Emergency stop buttons on a driverless vehicle's doors must not be the first thing to hit a wall. The vehicle's outermost line, a safety edge, runs 20 mm in front of the door's outer face; take that face as zero.

The button's mushroom is 60 mm across and stands 41 mm above the panel that it is mounted on. It needs setting back, and your part is the side wall of that recess. The door is 2 mm steel sheet, and its opening can be cut to suit. A separate 2 mm disc closes the back and carries the switch. A gloved hand has to strike the button, and to grip its rim to release it. One for each of two doors, 80 a year.

Mounted on the door, the button would stand 41 mm out, 21 mm beyond the safety edge. The recess has to swallow at least that.

A ring 32 mm long behind the 2 mm door sets the button's panel back by 34 mm. The mushroom then stands 7 mm proud, still easy to strike with a palm. A 20 mm ring would already bring it inside the edge's line, but only by 1 mm. The edge is rubber on a 10 mm aluminium rail, and once a flat wall had squeezed it by 1 mm, the button would take the blow. At 32 mm the mushroom stays 3 mm behind the rail's front, so the rail meets the wall first.

The bore is 116 mm. That leaves 28 mm round the 60 mm mushroom, enough for gloved fingers to grip and turn it.

A plain ring is sawn from S235 tube, with no drawing tool for the door. Its 2 mm wall matches the door and the disc, so all three heat alike when they are welded.

The part in CadQuery (millimetres):

```python
"""Well ring. z = 0 is its back end, on the disc, 34 mm behind the door's outer face; +z points out of the door."""

import cadquery as cq

SKIN = 2
ESTOP_WELL = 116
ESTOP_DEPTH = 32  # keeps the mushroom behind the front of the safety edge's rail


def sleeve(outer, inner, length, z=0):
    return (
        cq.Workplane("XY", origin=(0, 0, z))
        .circle(outer / 2)
        .circle(inner / 2)
        .extrude(length)
    )


def make_well_ring():
    return sleeve(ESTOP_WELL + 2 * SKIN, ESTOP_WELL, ESTOP_DEPTH)


result = make_well_ring()
```
